One clamp design has to serve six places on a drone's camera mount. In each it holds a 16 mm aluminium tube, 1 mm in the wall, against a flat plate.

From the tube's axis, the plate's face is 12 mm away. It has two holes for M3 screws, 22 mm apart, one on each side of the tube. In four places the screws are closed by nuts on the clamp's far side. In the other two they come from the far side and thread into the plate. The screws are 30 mm long and the plates 1.9 or 6 mm thick. Along the tube, a neighbouring bracket leaves 10 mm from the clamp's centre to its face.

The hardest duty is a pair of clamps that stops a tube from turning while a camera hangs off it on arms: up to 1.8 N m in a bad landing, so 0.9 N m each. The clamp must also slide for adjustment when loosened. 240 pieces a year.

Because screws arrive from either side, the clamp is symmetrical: a block 24 mm high with the tube in the middle and plain 3.4 mm holes right through. One part then fits all six places, and the screw, nut or plate supplies the thread.

I mill it from 6061-T6 bar, 29 mm wide and 8 mm along the tube, which leaves 6 mm to the neighbouring bracket. The bore is 16.04 mm with chamfered mouths, so a loosened clamp slides easily. A 1.8 mm slit on one side lets that screw close the bore, while the other screw holds the block to the plate.

To resist 0.9 N m with a friction of 0.2 on a 16 mm tube, the squeeze must be about 280 N. An M3 screw tightened to 0.6 N m gives around 1,000 N.

The thinnest wall, between bore and screw hole, is 1.3 mm.

The part in CadQuery (millimetres):

```python
"""Rail clamp."""

import cadquery as cq

M3_CLEAR = 3.4
LEAD_IN = 0.3
CLAMP_PLAY = 0.04  # play of a tube in its clamp before the screw is tightened
CLAMP_W = 8
CLAMP_SLIT = 1.8
CLAMP_EAR = 3.5
RAIL_D = 16
RAIL_CLAMP_H, RAIL_CLAMP_SCREWS = 12, 22


def lead_ins(body, bore, width):
    """Chamfers both mouths of a tube's seat."""
    cone = cq.Workplane(
        obj=cq.Solid.makeCone(
            bore / 2 - LEAD_IN,
            bore / 2 + LEAD_IN,
            2 * LEAD_IN,
            cq.Vector(0, 0, width / 2 - 2 * LEAD_IN),
            cq.Vector(0, 0, 1),
        )
    )
    return body.cut(cone).cut(cone.mirror("XY"))


def slit_bore(bore, width):
    """A tube's seat, slit toward +x so that the screw on that side squeezes it."""
    slit = cq.Workplane("XY").box(2 * bore, CLAMP_SLIT, width, centered=(False, True, True))
    return cq.Workplane("XY").circle((bore + CLAMP_PLAY) / 2).extrude(width / 2, both=True).union(slit)


bore = RAIL_D
height = RAIL_CLAMP_H
screws = RAIL_CLAMP_SCREWS

part = (
    cq.Workplane("XY")
    .box(screws + 2 * CLAMP_EAR, 2 * height, CLAMP_W)
    .edges("|Z")
    .fillet(0.6)
    .cut(slit_bore(bore, CLAMP_W))
)
part = lead_ins(part, bore + CLAMP_PLAY, CLAMP_W)

result = part.cut(
    cq.Workplane("XZ")
    .pushPoints([(screws / 2, 0), (-screws / 2, 0)])
    .circle(M3_CLEAR / 2)
    .extrude(2 * height, both=True)
)
```
